- Mounts a vent valve and a vacuum switch on the lid of a robot's suction plate, and connects both with the vacuum below.
- Datum: a line along the lid's edge, with y = 0 at the plate's middle.
- Lid ports: 14 mm holes at y = −160 for the valve and y = 200 for the switch.
- M6 screws come up through the plate at y = −225, −75, 150 and 225, and reach 12 mm above the lid.
- The valve has an M16 × 1.5 nose, 8 mm long, and weighs 0.5 kg. The switch has an M10 × 1 thread.
- Free width on the lid: 26 mm outward of the line, 43 mm inward. Free length: 900 mm.
- Vacuum 75 kPa, no leaks; handling up to 2 g. Its weight comes off the payload.
- Make 120 a year.

Valve and switch need threads that a thin lid can't give, so a solid bar carries both. It is milled from 6061 flat bar, 40 × 25 mm and 740 mm long; simple cuts in a row of vises suit 120 a year.

The valve's M16 and the switch's M10 threads go right through the bar and end over the lid's two ports, so each thread is also the air passage. Round both, the underside has a flat recess, 24 mm across and 1.5 mm deep, which squeezes a 2 mm O-ring by a quarter.

Four blind M6 threads, 15 mm deep, take the screws from below. They stay closed at the top, so nothing leaks or shows there.

Three pockets from below, 24 mm wide and 20 mm deep, lighten the bar where it has neither ports nor screws. They remove 0.54 kg of 2.0 kg and leave a 5 mm top and 8 mm sides. The outside is painted; the sole stays bare for the seals.

CAD program (build123d, mm):

```python
"""Release bar."""

from collections import namedtuple
from build123d import *

X, Y, Z = Vector(1, 0, 0), Vector(0, 1, 0), Vector(0, 0, 1)
PITCH = {3: 0.5, 4: 0.7, 5: 0.8, 6: 1, 8: 1.25, 10: 1.5, 12: 1.75, 16: 2}
LEAD_IN = 0.5
Holes = namedtuple("Holes", "kind face spots d depth pitch extra sink point", defaults=(0, 0, None, 0))
Seat = namedtuple("Seat", "face steps")


def facing(way, x=0, y=0, z=0):
    """A plane through a point that looks along one of the axes."""
    return Plane((x, y, z), x_dir=Y if way.X else X, z_dir=way)


def tapped(face, spots, size, depth, pitch=None):
    """Blind tapped holes, drilled two and a half pitches deeper than their thread."""
    return Holes("tap", face, spots, size, depth, pitch or PITCH[size], 2.5 * (pitch or PITCH[size]))


def tapped_through(face, spots, size, depth, pitch=None):
    return Holes("tap", face, spots, size, depth, pitch or PITCH[size])


def ring_seat(face, spots, size):
    """Flat counterbores that squeeze an O-ring (bore, cord) by a quarter."""
    return Holes("drill", face, spots, size[0] + 2 * size[1], 0.75 * size[1])


CUP_PITCH = 75
PORT_RING = (20, 2)
BAR = (40, 740, 25)
RELEASE_AT = -160
SWITCH_AT = 200
BAR_SOLE, BAR_PORTS = facing(-Z), [(0, -RELEASE_AT), (0, -SWITCH_AT)]
BAR_SCREWS = [(0, -CUP_PITCH * k) for k in (-3, -1, 2, 3)]
BAR_POCKETS, BAR_POCKET = [(-300, 116), (38, 192), (300, 116)], (24, 20)  # middles and lengths; width and depth
BAR_HOLES = [tapped(BAR_SOLE, BAR_SCREWS, 6, 15), tapped_through(facing(Z, z=BAR[2]), [(0, RELEASE_AT)], 16, BAR[2], 1.5), tapped_through(facing(Z, z=BAR[2]), [(0, SWITCH_AT)], 10, BAR[2], 1)]
BAR_SEATS = ring_seat(BAR_SOLE, BAR_PORTS, PORT_RING)


def chamfered(profile):
    """The corners of a half section, with its chamfers cut."""
    points = []
    for k, (r, z, *cut) in enumerate(profile):
        here = Vector(r, z)
        ends = [Vector(*profile[(k + step) % len(profile)][:2]) for step in (-1, 1)]
        points += [tuple(here + (end - here).normalized() * cut[0])[:2] for end in ends] if cut and cut[0] > 0 else [(r, z)]
    return points


def outline(points, plane=Plane.XY):
    with BuildSketch(plane) as sketch:
        with BuildLine():
            Polyline(*points, close=True)
        make_face()
    return sketch.sketch


def rounded(points, plane=Plane.XY):
    """A polygon of (x, y, corner radius)."""
    with BuildSketch(plane) as sketch:
        add(outline([p[:2] for p in points]))
        for x, y, radius in points:
            if radius:
                fillet(sketch.vertices().sort_by_distance((x, y))[0], radius)
    return sketch.sketch


def half(profile):
    rounds = {(r, z): -cut[0] for r, z, *cut in profile if cut and cut[0] < 0}
    return rounded([(*point, rounds.get(point, 0)) for point in chamfered(profile)], Plane.XZ)


def slab(plane, x, y, corner=0):
    with BuildSketch(plane) as sketch:
        RectangleRounded(x, y, corner) if corner else Rectangle(x, y)
    return sketch.sketch


def round_body(profile, plane=Plane.XY):
    with BuildPart() as body:
        revolve(half(profile), Axis.Z)
    return plane.location * body.part.solid()


def bore(*features):
    """Cuts patterns of holes and stepped seats into the part that is being built."""
    for feature in features:
        if isinstance(feature, Seat):
            profile, top = [(0, 0)], 0
            for d, depth in feature.steps:
                profile += [(d / 2 + LEAD_IN, -top), (d / 2, -top - LEAD_IN), (d / 2, -depth)]
                top = depth
            tool, spots = round_body([*profile, (0, -top)]), [(0, 0)]
        else:
            r, core, end = feature.d / 2, (feature.d - feature.pitch) / 2, -feature.depth - feature.extra
            if feature.sink and feature.sink[1]:
                mouth = [(0, 0), (feature.sink[0] / 2, 0), (feature.sink[0] / 2, -feature.sink[1]), (r, -feature.sink[1])]
            elif feature.sink:
                mouth = [(0, 2), (feature.sink[0] / 2 + 2, 2), (r, r - feature.sink[0] / 2)]
            else:
                mouth = [(0, 0), (r, 0)]
            shank = [(r, -feature.depth), (core, -feature.depth), (core, end)] if feature.pitch and feature.extra else [(r, end)]
            tool, spots = round_body([*mouth, *shank, (0, end - feature.point)]), feature.spots
        add([feature.face.location * Pos(*spot) * tool for spot in spots], mode=Mode.SUBTRACT)


with BuildPart() as bar:
    extrude(slab(Plane.XY, *BAR[:2]), BAR[2])
    for y, length in BAR_POCKETS:
        extrude(slab(facing(Z, 0, y), BAR_POCKET[0], length, 8), BAR_POCKET[1], mode=Mode.SUBTRACT)
    bore(BAR_SEATS, *BAR_HOLES)

result = bar.part
```
